Please design the shaft that carries a gear inside a small gearbox and a crank on top of it. It turns at 5 rpm, always one way.

Heights are from the gearbox's lower outside face. The lower bearing is a plastic bore of 4.2 mm, from 0 to 3.5 mm. The gear's hub occupies 4.5 to 12.5 mm and must be carried from below. The crank's hub occupies 25 to 32 mm; it is itself the upper bearing, and an M3 x 8 screw holds it down, reaching 5.8 mm into the shaft. Both hubs have bores of about 8.1 mm with two flats 5.6 mm apart.

The torque is 0.45 N m. The crank's link pulls sideways with 22 N at 39 mm height. We build 1,000 a year.

With 22 N pulling above the upper bearing and a screw thread in its end, the shaft is steel; the free-cutting grade suits turning and tapping in one chucking.

From the bottom it has a 4 mm journal, a flange of 11 x 1 mm and an 8 mm body up to 32 mm. The flange's top, at 4.5 mm, carries the gear; its underside runs on the bearing's face.

Two flats, 5.5 mm apart, run from the flange to the top. They key gear and crank alike, so one milling set-up does both, and the two pieces can't be out of line with each other.

The M3 thread is 8 mm deep in a hole of 10 mm, more than the screw's 5.8 mm. It leaves 1.25 mm of steel to each flat. Both ends have 0.5 mm chamfers to lead the parts on.

The model, in OpenSCAD:

```openscad
// Output shaft. Its flats key the output gear and the crank. Heights here are 11.5 mm more than in the brief: the gearbox's lower outside face lies at BOX_BOTTOM

$fn = 96;

BOX_BOTTOM = 11.5;
OUTPUT_Z = 16;
SHAFT_D = 8;
SHAFT_FLATS = 5.5;
SHAFT_TOP = 43.5;
JOURNAL_D = 4;
FLANGE_D = 11;
FLANGE_T = 1;
TAP_DEPTH = 8;
CHAMFER = 0.5;
eps = 0.01;

// A round between two heights, d across, with an optional chamfer at its tip.
module peg(d, root, tip, chamfer = 0) {
    height = abs(tip - root);
    translate([0, 0, root])
        mirror([0, 0, tip < root ? 1 : 0])
            rotate_extrude()
                polygon(concat(
                    [[0, 0], [d / 2, 0]],
                    chamfer > 0 ? [[d / 2, height - chamfer]] : [],
                    [[d / 2 - chamfer, height], [0, height]]
                ));
}

module hole(d, mouth, end) {
    peg(d, mouth + eps, end);
}

difference() {
    union() {
        // The journal and the keyed shaft both start inside the flange.
        peg(JOURNAL_D, OUTPUT_Z - FLANGE_T / 2, BOX_BOTTOM, CHAMFER);
        peg(FLANGE_D, OUTPUT_Z - FLANGE_T, OUTPUT_Z);
        intersection() {
            peg(SHAFT_D, OUTPUT_Z - FLANGE_T / 2, SHAFT_TOP, CHAMFER);
            translate([-SHAFT_D, -SHAFT_FLATS / 2, 0])
                cube([2 * SHAFT_D, SHAFT_FLATS, SHAFT_TOP + 1]);
        }
    }
    hole(3, SHAFT_TOP, SHAFT_TOP - TAP_DEPTH);
    hole(2.5, SHAFT_TOP, SHAFT_TOP - TAP_DEPTH - 2);
}
```
